An exoskeleton's thigh changes length by a flat bar that slides under the hip drive's housing and carries the knee. Datum: knee axis and the side facing the patient.

- Room: 51 mm wide and 15 thick in the housing; top end no higher than 325.
- Outer side: a 15 mm guide rail from 63 to 291 up, its foot at level 11, on six M3, 40 apart from 82.
- A nut block, 14 long, centred at 299, also at level 11, on two M5, 16 apart, from the patient's side.
- A thigh cuff on four M5, 28 x 30, centred at 207, patient's side. It pushes with up to 755 N, 105 mm inside the bar.
- Knee drive: 72 mm pilot, face at level 12, six M6 on 60; its sensor, 49 mm across, needs a room 51 mm across and 1 mm deeper.
- A stop key, 5 wide, 28 degrees long at radius 41 between the centres of its round ends, sits 55 degrees off the bar's line and takes 110 N m.
- 240 a year, for both legs.

Bar and knee disc are one piece, milled from 14 mm thick 7075: 50 mm wide, with a 90 mm disc. I choose 7075 for the M3 threads under the rail and for the key's seat, where only 1.5 mm is left outside the slot.

Rail and nut block sit 3 mm deep. The rail's groove is 15.1 mm wide, so its walls line the rail up before the screws are tight. The cuff's push twists the bar with about 755 x 0.112 = 85 N m. On the 11 mm left under the rail that gives about 50 MPa.

The disc has a 72 mm recess, 2 deep, with a further 1 mm for the sensor. The key stands 10 mm deep, so the stop's 110 / 0.041 = 2.7 kN presses on 5 x 10 mm with 54 MPa. There are two key slots, one each side of the line, so the same bar serves both legs. The top end, at 320, is sloped on the patient's side.

The model, in CadQuery:

```python
"""Thigh bar. x runs down the leg from the hip axis, with the knee axis at x = 400, so a height above the knee is 400 - x; z runs outward from the patient's side."""

import math
import cadquery as cq

CLEAR = {2: 2.4, 3: 3.4, 4: 4.5, 5: 5.5, 6: 6.6, 8: 9, 10: 11, 12: 13}  # ISO 273 clearance holes
LENGTH = {"Thigh": 400, "Shank": 390}
SWING = {"Thigh": (-21, 108), "Shank": (-2, 112)}  # from stop to stop
DISC_R, DISC_PCD, BAR_W, BAR_T, BAR_START = 45, 60, 50, 14, 80
STOP_R = 41
STOP_W = 5
STOP_ARC = 28
STOP_LOW = 4
TORQUE_LOW = 12
GAUGE_ROOM = 51
OUTPUT_D = 72
NUT_X = 94
NUT_L = 14
NUT_BOLT_Y = 8
TRACK_X = 109
TRACK_L = {"Thigh": 228, "Shank": 218}
TRACK_LOW = 11
TRACK_SCREWS = [TRACK_X + 9 + 40 * k for k in range(6)]
THIGH_CUFF_AT = (193, -105)
BRACKET_BOLTS = (28, 30)


def polar(r, angle):
    return r * math.cos(math.radians(angle)), r * math.sin(math.radians(angle))


def block(xs, width, zs):
    """A box between limits in x and z, centred on the bar's line."""
    return (
        cq.Workplane("XY")
        .box(xs[1] - xs[0], width, zs[1] - zs[0], centered=(False, True, False))
        .translate((xs[0], 0, zs[0]))
    )


def stop_angle(link, way):
    """The key's angle off the bar's line: half-way between the ends of the joint's swing."""
    return way * sum(SWING[link]) / 2


def stop_slot(x, middle):
    """The stop key's seat: an arc-shaped slot with round ends."""
    start, mid, end = (180 + middle + a for a in (-STOP_ARC / 2, 0, STOP_ARC / 2))
    inner, outer = STOP_R - STOP_W / 2, STOP_R + STOP_W / 2
    return (
        cq.Workplane("XY", origin=(x, 0, STOP_LOW))
        .moveTo(*polar(outer, start))
        .threePointArc(polar(outer, mid), polar(outer, end))
        .tangentArcPoint(polar(inner, end), relative=False)
        .threePointArc(polar(inner, mid), polar(inner, start))
        .tangentArcPoint(polar(outer, start), relative=False)
        .close()
        .extrude(BAR_T - STOP_LOW)
    )


knee = LENGTH["Thigh"]
bar = (
    block((BAR_START, knee), BAR_W, (0, BAR_T))
    .union(cq.Workplane("XY", origin=(knee, 0, 0)).circle(DISC_R).extrude(BAR_T))
    .edges("|Z")
    .edges(cq.selectors.BoxSelector((knee - DISC_R, -BAR_W, 0), (knee, BAR_W, BAR_T)))
    .fillet(4.5)
)

# The sloped top end, the seats of nut block and rail, and the holes for their screws
slope = (
    cq.Workplane("XZ")
    .polyline([(BAR_START, 0), (BAR_START + 8, 0), (BAR_START, 8)])
    .close()
    .extrude(BAR_W / 2, both=True)
)
nut_seat = block((NUT_X - 0.05, NUT_X + NUT_L + 0.05), BAR_W, (TRACK_LOW, BAR_T))
rail_seat = (
    block((NUT_X, TRACK_X + TRACK_L["Thigh"] + 4), 2 * 7.55, (TRACK_LOW, BAR_T))
    .edges("|Z")
    .fillet(3.5)
)
bar = bar.cut(slope).cut(nut_seat).cut(rail_seat)
bar = (
    bar.copyWorkplane(cq.Workplane("XY", origin=(0, 0, TRACK_LOW)))
    .pushPoints([(x, 0) for x in TRACK_SCREWS])
    .hole(3, 8)
)
bar = (
    bar.faces("<Z")
    .workplane(origin=(NUT_X + NUT_L / 2, 0, 0))
    .pushPoints([(0, -NUT_BOLT_Y), (0, NUT_BOLT_Y)])
    .cskHole(CLEAR[5], 2.24 * 5, 90, depth=TRACK_LOW)  # ISO 10642 screws
)

# Pilot, screw circle and stop key's seat for the drive of the link below
pilot = (
    cq.Workplane("XZ", origin=(knee, 0, 0))
    .polyline(
        [
            (0, TORQUE_LOW - 1),
            (GAUGE_ROOM / 2, TORQUE_LOW - 1),  # room for the sensor: the drive bears only outside it
            (GAUGE_ROOM / 2, TORQUE_LOW),
            (OUTPUT_D / 2, TORQUE_LOW),
            (OUTPUT_D / 2, BAR_T - 0.5),
            (OUTPUT_D / 2 + 0.5, BAR_T),
            (0, BAR_T),
        ]
    )
    .close()
    .revolve(360, (0, 0), (0, 1))
)
bar = bar.cut(pilot)
bar = (
    bar.faces("<Z")
    .workplane(origin=(knee, 0, 0))
    .polarArray(DISC_PCD / 2, 0, 360, 6)
    .cboreHole(CLEAR[6], 11, 4)
)
for way in (-1, 1):  # one for each hand
    bar = bar.cut(stop_slot(knee, stop_angle("Shank", way)))

bar = (
    bar.faces("<Z")
    .workplane(origin=(THIGH_CUFF_AT[0], 0, 0))
    .rarray(*BRACKET_BOLTS, 2, 2)
    .hole(5)
)

result = bar
```
